The bed of a robot floor track is welded from square steel tubes, and each tube end has to be closed. The closure also carries a sheet cover.

- Tube: 150 square outside, wall 8, inner corner radius 8.
- The closure must end flush with the tube, because the cover lies flat across both.
- The cover is 4 thick and is held by two M6 x 12 screws on the tube's vertical centre line, 50 above and 50 below its middle.
- The load is only the pull of a fabric bellows, below 100 N.
- The bed is welded, stress-relieved in a furnace and painted. Air inside the tube must be able to escape while it is hot.
- 360 a year.

The closure has to sit inside the tube to end flush, so I make it a square plate welded into the mouth. The opening is 134 square. I cut the plate 133.6 with 8 mm corners, which leaves 0.2 a side in a tube of exact size. It will not drop into every tube: one that is 1.2 under size outside and 0.5 over in its wall has an opening of 150 - 1.2 - 2 x 8.5 = 131.8, which is 1.8 less than the plate, and its corners may be rounder too. Where the mouth is tight, the plate's edges are ground to suit before welding, and any seam that stands up inside the mouth is ground off. In a tube as far out the other way the gap is 1.3 a side, still small enough to weld over. The weld is then ground flush.

S235 welds to the tube without trouble, and laser cutting gives the outline and the vent in one pass. The thickness comes from the screws. An M6 x 12 through a 4 mm cover has 8 mm left, so an 8 mm plate uses all of its thread and nothing sticks out behind. The two M6 holes at 50 above and below the middle are tapped after welding, so that heat and spatter cannot spoil them. An 8 mm hole in the middle lets the hot air out, and the cover hides it later.

The model, in CadQuery:

```python
"""Beam cap."""

import cadquery as cq

BEAM = 150
BEAM_WALL, BEAM_R = 8, 16
CAP_T, CAP_GAP = 8, 0.2
CAP = BEAM - 2 * (BEAM_WALL + CAP_GAP)
CAP_R = BEAM_R - BEAM_WALL
CAP_HOLES = [(0, -50), (0, 50)]  # M6
VENT = 8  # lets the air out of each tube during welding

cap = (
    cq.Workplane("XY")
    .rect(CAP, CAP)
    .extrude(CAP_T)
    .edges("|Z")
    .fillet(CAP_R)
    .faces(">Z")
    .workplane(origin=(0, 0, CAP_T))
    .hole(VENT)
    .pushPoints(CAP_HOLES)
    .hole(6)
)

result = cap
```
